Rain and spray blow through the battery bays of a drone's body. Between each bay and the electrics in the middle, a wall has to close the gap.

Measured from the body's centre along the bay's axis:
- Above and below: flat decks, inner faces 104 mm apart.
- At each end: the flat side of an arm clamp, slanting outward at 30° to the bay's axis. The opening is 240 mm wide at 316 mm from the centre and 254 mm wide at 328 mm. The clamp is in two halves; the 1 mm slit between them, at mid-height, reaches from this side in to the arm's tube and is open toward the electrics.
- Room: from 299 mm (a socket's flange) to 338 mm (the battery opening).
- No structural load; flight vibration only.
- Fitted before the upper deck goes on, and not removed afterwards.
- 240 a year.

The wall only has to stop water, so it can be thin, but it needs something for sealant to hold on to. I make it a channel of 1 mm 5052-H32, laser-cut and bent twice. This alloy bends without cracking at the 1 mm inside radius.

The web is 103.5 mm high and stands 316 mm from the centre. Its two 12 mm lips lie along the decks and give a wide seam for a bead of sealant. They point outward and end at 328 mm, 10 mm short of the battery opening, so a basket going in does not catch them. A channel of the whole 104 mm between the decks would leave no room for the sealant or for the error of two bends, about 0.3 mm. At 103.5 mm there is 0.25 mm for sealant at each deck, and still 0.1 mm if the bends make the channel 0.3 mm too high.

The length is 239 mm in an opening of 240 mm, which leaves about half a millimetre at each end. Sealant fills that gap and the wedge that opens beside the lips, so the ends can be cut square. Water could still pass the ends through the slit in each clamp, so the bead must run on from the web's end, on the electrics' side, along the slit to the arm's tube. The part is anodised.

CAD program (CadQuery, mm):

```python
"""Bulkhead. A channel whose web lies on z = 0, 316 mm from the body's centre; z runs outward along the bay, and the origin is midway between the decks. A bead of sealant joins it to both decks and to the arm clamps at its ends."""

import cadquery as cq

BULKHEAD_H = 103.5  # the decks stand 104 apart; the rest is for sealant and the error of the bends
BULKHEAD_L = 239
BULKHEAD_T = 1
BULKHEAD_LIP = 12
FOOT = (True, True, False)

t = BULKHEAD_T
channel = (
    cq.Workplane("XY")
    .box(BULKHEAD_L, BULKHEAD_H, BULKHEAD_LIP, centered=FOOT)
    .faces("<Z")
    .edges("|X")
    .fillet(2 * t)
)
inside = (
    cq.Workplane("XY", origin=(0, 0, t))
    .box(BULKHEAD_L, BULKHEAD_H - 2 * t, BULKHEAD_LIP, centered=FOOT)
    .faces("<Z")
    .edges("|X")
    .fillet(t)
)
bulkhead = channel.cut(inside)

result = bulkhead
```
